The rear deck of an outdoor robot is a 1.5 mm steel sheet screwed to the rim of its hull. Rain must not get in between them. Please design the seal; we build 150 machines a year.

Datum: x from the centreline, y from midway between the first and last road wheels, rear positive. The rim is a flat flange of 2 mm sheet along both sides, from x = ±143 to ±175, with a bend of 2 mm inside radius at its outer edge. Across the rear it runs from y = 345 to 378. The deck ends at y = 377. Forward of y = -126 another seal takes over, so there is no rim across the front.

Ten M6 screws clamp the deck through hard spacers, 12 in diameter and 2.0 high, which set the gap. They stand at x = ±156, y = -92, 51, 194 and 337, and at x = ±70, y = 360. Stiff rails under the side screws press the deck down along both sides; between the rear screws only the deck's own stiffness presses on the seal.

The gap is 2 mm and the thin deck can press only lightly midway between the two rear screws, 140 mm apart. That calls for soft closed sponge; solid rubber would lift the sheet between screws. I take EPDM sponge 3 mm thick, squeezed by a third.

It is one U-shaped piece, open at the front, so there are no joints at the rear corners. The legs run from x = 145 to 171, which keeps them 2 mm inside the flange's free edge and off the outer bend. The rear strip runs from y = 347 to 375, just short of the deck's end.

Ten 12.5 mm holes clear the spacers by 0.25 mm all round. The narrowest sponge left beside a hole is 4.75 mm, on the inner side of the legs, with 8.75 mm on the outer side, where the rain arrives. It is cut flat from sheet and needs no mould.

CAD program (FreeCAD, mm):

```python
"""Deck seal."""

import FreeCAD as App
import Part
from FreeCAD import Vector

HULL_HALF = 175
SHEET, BEND_R = 2, 2
INSIDE = HULL_HALF - SHEET
TAIL_RIM_Y = 378
REAR_RIM = 32
TAIL_RIM = 33
FOAM_T = 3
SPACER_D = 12
DECK_FRONT = -126
DECK_REAR = 377
DECK_SCREWS = [(x, 360) for x in (-70, 70)]
RAIL_X = 156
RAIL_FRONT = -110
RAIL_SCREWS = [18 + 143 * k for k in range(4)]


def u_seal(inner, outer, open_end, inner_end, outer_end):
    half = [(inner, open_end), (outer, open_end), (outer, outer_end), (-outer, outer_end),
            (-outer, open_end), (-inner, open_end), (-inner, inner_end), (inner, inner_end)]
    points = [Vector(x, y, 0) for x, y in half]
    seal = Part.Face(Part.makePolygon(points + points[:1])).extrude(Vector(0, 0, FOAM_T))
    corners = [e for e in seal.Edges
               if e.BoundBox.ZLength > FOAM_T / 2 and e.CenterOfMass.y > open_end + 1]
    return seal.makeFillet(4, corners)


seal = u_seal(HULL_HALF - REAR_RIM + 2, INSIDE - BEND_R, DECK_FRONT, TAIL_RIM_Y - TAIL_RIM + 2, DECK_REAR - 2)
screws = [(s * RAIL_X, RAIL_FRONT + y) for s in (-1, 1) for y in RAIL_SCREWS] + DECK_SCREWS
holes = [Part.makeCylinder(SPACER_D / 2 + 0.25, FOAM_T + 2, Vector(x, y, -1)) for x, y in screws]

result = seal.cut(holes)
Part.show(result)
```
